This gear sits on the waist motor of a welding robot and drives the wheel on the waist reducer.

Requirements, heights measured up from the lower face of the wheel's teeth:
- Wheel: 76 teeth, module 2, 20° pressure angle, hardened, 14 mm wide, 100 mm from the motor axis. It is cut 0.1 mm thin for backlash; do the same.
- Motor shaft: 19 mm, pointing down, its end at height 1 mm. A 6 × 6 × 25 mm key starts 4 mm from the end and stands 12 mm from the shaft's centre.
- The gear is fitted to the motor first, then lowered with it through a 58 mm bore whose floor is at height −2 mm. The motor's pilot ends at height 51 mm.
- Torque up to 12.8 N m in both directions, at 3,000 rpm, in grease.
- It must not creep along the shaft.
- 400 a year.

The centre distance fixes the tooth count: 2 × 100/2 − 76 = 24. The tip circle is then 52 mm and passes the 58 mm bore with 3 mm all round.

Tooth force is 12.8/0.024 = 533 N. Over the wheel's 14 mm width the root stress is 533/(14 × 2 × 0.337) = 57 MPa, so wear matters more than strength. I use 16MnCr5, turned, hobbed and case-hardened on the teeth, with the bore ground afterwards. The teeth are 16 mm wide, so they cover the wheel with 2 mm to spare.

A 36 mm hub carries on above the teeth to a total length of 36 mm. It gives the key a long seat and leaves room for an M6 set screw, 24 mm from the toothed end. The screw presses on the key, so it doesn't mark the shaft, and stops the gear creeping. The broached keyway reaches 12.3 mm from the centre, which leaves nearly 9 mm of steel below the tooth roots.

CAD program (CadQuery, mm):

```python
"""J1 pinion."""

import math
import cadquery as cq

LEAD_IN = 0.5
MAIN_SERVO_SHAFT = 19  # 2 kW, 6.4 N m
KEY_WIDTH = 6
KEYWAY_TO = 12.3
J1_MODULE = 2
J1_PINION_TEETH = 24
J1_PINION_WIDTH = 16
J1_PINION_HUB = 36
J1_PINION_LENGTH = 36
J1_PINION_SCREW = 24
J1_BACKLASH = 0.1


def polar(radius, angle):
    return radius * math.cos(math.radians(angle)), radius * math.sin(math.radians(angle))


def spur(sketch, module, teeth, backlash, addendum=1, dedendum=1.25):
    """The outline of a 20 degree involute wheel, with a tooth on +x."""
    pressure, pitch = math.radians(20), module * teeth / 2
    base, tip, root = pitch * math.cos(pressure), pitch + addendum * module, pitch - dedendum * module

    def flank(r):
        a = math.acos(min(base / r, 1))
        return math.degrees((math.pi * module / 2 - backlash) / (2 * pitch) + math.tan(pressure) - pressure - math.tan(a) + a)

    low, step = max(base, root), 360 / teeth
    mid = (low + tip) / 2
    sketch = sketch.moveTo(*polar(root, -flank(low)))
    for k in range(teeth):
        middle = step * k
        if low > root:
            sketch = sketch.lineTo(*polar(low, middle - flank(low)))
        sketch = (
            sketch.threePointArc(polar(mid, middle - flank(mid)), polar(tip, middle - flank(tip)))
            .threePointArc(polar(tip, middle), polar(tip, middle + flank(tip)))
            .threePointArc(polar(mid, middle + flank(mid)), polar(low, middle + flank(low)))
        )
        if low > root:
            sketch = sketch.lineTo(*polar(root, middle + flank(low)))
        sketch = sketch.threePointArc(polar(root, middle + step / 2), polar(root, middle + step - flank(low)))
    return sketch.close()


def tooth_gaps(module, teeth, backlash, low, high):
    rim = cq.Workplane("XY", origin=(0, 0, low - 0.5)).circle(module * (teeth / 2 + 2))
    return spur(rim, module, teeth, backlash).extrude(high - low + 1)


def tip_diameter(module, teeth):
    return module * (teeth + 2)


# Wheel blank, hub and bore
pinion = (
    cq.Workplane("XY")
    .circle(tip_diameter(J1_MODULE, J1_PINION_TEETH) / 2)
    .extrude(J1_PINION_WIDTH)
    .edges("%CIRCLE")
    .chamfer(LEAD_IN)
    .faces(">Z")
    .workplane()
    .circle(J1_PINION_HUB / 2)
    .extrude(J1_PINION_LENGTH - J1_PINION_WIDTH)
    .faces(">Z")
    .edges()
    .chamfer(LEAD_IN)
    .faces(">Z")
    .workplane()
    .hole(MAIN_SERVO_SHAFT)
    .edges(cq.selectors.RadiusNthSelector(0))
    .chamfer(LEAD_IN)
)

# Keyway
pinion = pinion.cut(
    cq.Workplane("XY").box(KEYWAY_TO, KEY_WIDTH, J1_PINION_LENGTH, centered=(False, True, False))
)

# M6 set screw, through the hub into the keyway
pinion = pinion.cut(
    cq.Workplane("ZY", origin=(J1_PINION_HUB / 2, 0, J1_PINION_SCREW)).circle(6 / 2).extrude(10)
)

# Teeth
pinion = pinion.cut(tooth_gaps(J1_MODULE, J1_PINION_TEETH, J1_BACKLASH, 0, J1_PINION_WIDTH))

result = pinion
```
